Where two links of a robot arm meet, a collar of 86 mm diameter stands 9.7 mm high from a 90 mm shoulder, with ten countersunk screw heads round it at 4.15 mm. The gap outside the collar, up to the opposite face at 10 mm, must be closed flush with the 90 mm links. A low-friction sealing ring, 86 to 88.5 mm in diameter and 1 mm high, already lies against that face, which may turn at 180°/s; the part has to press it there, hide most of it and cover the screws, without itself touching the face. It goes on last, over the finished 90 mm joint, and comes off again for service, indoors at IP54; 9,000 are needed a year.

An endless ring that must pass over a 90 mm joint and then grip an 86 mm collar has to stretch, so it is moulded in nitrile rubber.

- **Bore 85.5 mm.** It sits on the collar with slight tension and covers the screw heads. Passing over 90 mm stretches it by about 5 %, and over a joint's side port by about 30 %.
- **Outside 90 mm.** The band lies flush with the links.
- **Height 9.35 mm under the sealing ring.** Only 9 mm are free there, so the rubber is squeezed by 0.35 mm. It acts as the spring that holds the sealing ring on the moving face and follows its wear.
- **A thin skirt outside.** It is 0.7 mm wide, rises to 9.7 mm and hides part of the sealing ring's edge. It ends 0.3 mm short of the turning face, so the rubber does not rub.

No fasteners are needed.

CAD program (FreeCAD, mm):

```python
"""Large flat ring. Covers the screws, and presses the slide ring against the next link. Its skirt hides that ring."""

import FreeCAD as App
import Part
from FreeCAD import Vector

RING_WALL, RING_SKIRT, RING_GAP = 2, 0.7, 0.3  # flat ring; its skirt and the collar stay that far off the face that turns
RING_STRETCH, RING_SQUEEZE = 0.25, 0.35  # how far the flat ring is drawn into its collar and into the slide ring
SLIDE_HIGH = 1

d, band = 90, 10
r = d / 2
collar_r, collar_high = r - RING_WALL, band - RING_GAP

bore, skirt, step = collar_r - RING_STRETCH, r - RING_SKIRT, band - SLIDE_HIGH + RING_SQUEEZE

ring = Part.makeCylinder(r, collar_high)
ring = ring.cut(Part.makeCylinder(bore, collar_high))
ring = ring.cut(Part.makeCylinder(skirt, collar_high - step, Vector(0, 0, step)))

result = ring
Part.show(result)
```
